- Stands a camera-tracking ball off a thin plate at the tip of a model wing, so that the frame round it doesn't hide the ball.
- Datum: the plate's front face. The plate is 0.8 mm aluminium with a 4.5 mm hole.
- The ball is 20 mm across, weighs 4 g, and has a flat seat 7 mm wide with an M4 thread 10 mm deep.
- Frame tubes rise 5 mm above the plate. The nearest one begins 13.5 mm from the hole's axis.
- The ball must not shift between surveys.
- Light knocks, splashes. Two a year.

The ball has to clear tubes that stand 5 mm proud. A foot 11 mm high puts its seat 6 mm in front of them, and cameras at an angle still see it.

A thin plate needs a wide base. The foot is 14 mm across at the bottom, which leaves 6.5 mm to the nearest tube, and 8 mm at the top, just over the ball's 7 mm seat. A cone joins the two above a 2 mm rim, so little of the foot shows behind the ball.

A 4.5 mm bore lets an M4 x 20 screw pass from behind the plate. After 0.8 mm of plate and 11 mm of foot, 8.2 mm remain for the ball's 10 mm thread. The screw clamps all three together, and nothing can shift.

Acetal is light, doesn't mind water and turns cleanly. The shape is round throughout, so one chucking makes it.

CAD program (CadQuery, mm):

```python
"""Marker foot."""

import cadquery as cq

CLEAR = {2.5: 2.9, 3: 3.4, 4: 4.5, 5: 5.5, 10: 10.5}
MARKER_FOOT_D, MARKER_FOOT_TOP, MARKER_FOOT_HEIGHT, MARKER_FOOT_RIM = 14, 8, 11, 2

bore, base = CLEAR[4] / 2, MARKER_FOOT_D / 2
top = MARKER_FOOT_HEIGHT

result = (
    cq.Workplane("XZ")
    .polyline([(bore, 0), (base, 0), (base, MARKER_FOOT_RIM), (MARKER_FOOT_TOP / 2, top), (bore, top)])
    .close()
    .revolve(360, (0, 0, 0), (0, 1, 0))
)
```
